- The worm wheel that turns a robot thumb about its swing axis.
- Datum: the wheel's axis and middle plane.
- Worm: hardened and polished, module 0.5, one right-hand start, pitch diameter 6 mm, thread 0.23 mm thinner than standard. Its axis is 8.5 mm from the wheel's.
- Ratio 22:1.
- The wheel turns with the thumb carrier on a 2.96 mm pivot. The carrier offers a flat face 3.2 mm from the axis, with two 2 mm dowels 2.5 mm to either side of the centre line. They are driven in through the carrier once the wheel lies on it, until they stand out 2 mm.
- Measured from the direction of that face, the worm meets the wheel between 120° and 198°.
- Bearing faces on both sides leave 4.7 mm of width.
- Torque: 0.6 N m continuous, 1.8 N m for a second.
- Grease, indoors; 10,000 a year.

At the peak the teeth carry 1.8 / 0.0055 = 327 N on a wheel only 12.5 mm across. The rim is throated, so it wraps the worm and touches it along a line. The teeth take 0.2 mm of the 0.23 mm that the worm's thread gives up, because bronze is the weaker partner; the other 0.03 mm is backlash. Phosphor bronze slides well on hardened steel, and the wheel is the part meant to wear.

It is turned, then hobbed with 22 teeth at the worm's own centre distance. At 4.6 mm wide it has 0.05 mm of play on each side.

A milled flat 3.2 mm from the axis lies on the carrier. It removes teeth only on the side that the worm never reaches. One dowel is pressed into a 1.98 mm hole. The other sits in a slot 2.03 mm wide and 2.2 mm long, which holds the wheel square yet forgives errors in the dowels' spacing.

The part in CadQuery (millimetres):

```python
"""Swing wheel. Its flat lies on the carrier. One dowel is pressed in, and the other holds it square in a slot."""

import math
import cadquery as cq

DOWEL_HOLE = 1.98
DOWEL_LEAD = 2.3
DOWEL_SLIP = 2.03  # takes the free end of a dowel that is pressed into the mating piece
MODULE, TEETH, PRESSURE_ANGLE, BACKLASH = 0.5, 22, 20, 0.03
TOOTH_GAIN = 0.2  # the wheel's teeth are thicker than standard, and the hard worm's thread thinner
WHEEL_R = 6.25
WHEEL_W = 4.6
WHEEL_FLAT = 3.2
WHEEL_CHAMFER = 0.3
SECTOR_R = 6.5  # the tooth gaps are cut to 0.15 mm beyond this radius, well clear of the rim
WHEEL_DOWEL_Y, WHEEL_DOWEL_DEPTH, DOWEL_SLOT_L, DOWEL_SLOT_CHAMFER = 2.5, 2, 2.2, 0.15
WORM_PITCH_D = 6
ROLLING_R = MODULE * TEETH / 2
WORM_Y = ROLLING_R + WORM_PITCH_D / 2
WORM_LEAD = math.pi * MODULE
HOB_R, THROAT_R = WORM_PITCH_D / 2 + 1.25 * MODULE, WORM_PITCH_D / 2 - MODULE
PIVOT_D = 3


def tooth_gap(x):
    """The gap between two teeth of a wheel, in the plane at x: all that the worm hob's thread sweeps as the wheel rolls past."""
    floor = WORM_Y - math.sqrt(HOB_R ** 2 - x * x)

    def swept(r, angle, side):
        """The angle on the wheel of the point that the hob's flank touches at r and angle."""
        ahead = WORM_Y - r * math.cos(angle)
        flank = WORM_LEAD * math.atan2(x, ahead) / math.tau + side * hob_thread(math.hypot(ahead, x)) / 2
        return angle + (flank - r * math.sin(angle)) / ROLLING_R

    def spot(r, side):
        angle = side * max(side * swept(r, math.acos(floor / r) * k / 50, side) for k in range(-50, 51))
        return cq.Vector(x, r * math.cos(angle), r * math.sin(angle))

    low, high = ([spot(floor + (SECTOR_R + 0.15 - floor) * (k / 5) ** 1.5, side) for k in range(6)] for side in (-1, 1))
    return cq.Wire.assembleEdges([
        cq.Edge.makeSpline(low, parameters=list(range(6))),
        cq.Edge.makeLine(low[-1], high[-1]),
        cq.Edge.makeSpline(high[::-1], parameters=list(range(6))),
        cq.Edge.makeLine(high[0], low[0]),
    ])


def worm_gap(r):
    """Width of the worm's groove at radius r."""
    return WORM_LEAD / 2 + TOOTH_GAIN + BACKLASH + 2 * (r - WORM_PITCH_D / 2) * math.tan(math.radians(PRESSURE_ANGLE))


def hob_thread(r):
    """Thickness at radius r of the hob that cuts the wheels: the worm's thread and the backlash."""
    return WORM_LEAD + BACKLASH - worm_gap(r)


def worm_wheel(radius):
    """A throated wheel, which wraps the worm and touches it along a line on each tooth, with its key flat."""
    throat = math.sqrt(THROAT_R ** 2 - (WORM_Y - radius) ** 2)
    blank = (
        cq.Workplane("XY")
        .moveTo(-WHEEL_W / 2, 0)
        .lineTo(-WHEEL_W / 2, radius - WHEEL_CHAMFER)
        .lineTo(-WHEEL_W / 2 + WHEEL_CHAMFER, radius)
        .lineTo(-throat, radius)
        .threePointArc((0, WORM_Y - THROAT_R), (throat, radius))
        .lineTo(WHEEL_W / 2 - WHEEL_CHAMFER, radius)
        .lineTo(WHEEL_W / 2, radius - WHEEL_CHAMFER)
        .lineTo(WHEEL_W / 2, 0)
        .close()
        .revolve(360, (0, 0, 0), (1, 0, 0))
    )
    gap = cq.Solid.makeLoft([tooth_gap((WHEEL_W / 2 + 0.1) * k / 3) for k in range(-3, 4)])
    gaps = cq.Workplane("XY").newObject(
        [gap.rotate(cq.Vector(0, 0, 0), cq.Vector(1, 0, 0), 360 * k / TEETH) for k in range(TEETH)]
    )
    above_flat = cq.Workplane("XY", origin=(0, 0, WHEEL_FLAT)).rect(2 * WHEEL_W, 3 * radius).extrude(radius)
    return blank.cut(gaps).cut(above_flat)


dowel_bore = (
    cq.Workplane("XZ", origin=(0, -WHEEL_DOWEL_Y, WHEEL_FLAT))
    .polyline([
        (0, 0.3),
        (DOWEL_LEAD / 2, 0.3),
        (DOWEL_LEAD / 2, 0),
        (DOWEL_HOLE / 2, -(DOWEL_LEAD - DOWEL_HOLE) / 2),
        (DOWEL_HOLE / 2, -WHEEL_DOWEL_DEPTH),
        (0, -WHEEL_DOWEL_DEPTH - 0.18 * DOWEL_HOLE),
    ])
    .close()
    .revolve(360, (0, 0, 0), (0, 1, 0))
)

mouth = cq.Workplane("XY", origin=(0, WHEEL_DOWEL_Y, WHEEL_FLAT))
mouth_edges = cq.selectors.BoxSelector(
    (-DOWEL_SLIP / 2 - 0.05, WHEEL_DOWEL_Y - DOWEL_SLOT_L / 2 - 0.05, WHEEL_FLAT - 0.05),
    (DOWEL_SLIP / 2 + 0.05, WHEEL_DOWEL_Y + DOWEL_SLOT_L / 2 + 0.05, WHEEL_FLAT + 0.05),
    boundingbox=True,
)

result = (
    worm_wheel(WHEEL_R)
    .copyWorkplane(cq.Workplane("YZ", origin=(WHEEL_W / 2, 0, 0)))
    .cskHole(PIVOT_D, PIVOT_D + 0.6, 90)
    .cut(dowel_bore)
    .copyWorkplane(mouth)
    .slot2D(DOWEL_SLOT_L, DOWEL_SLIP, 90)
    .cutBlind(-WHEEL_DOWEL_DEPTH)
    .edges(mouth_edges)
    .chamfer(DOWEL_SLOT_CHAMFER)
)
```
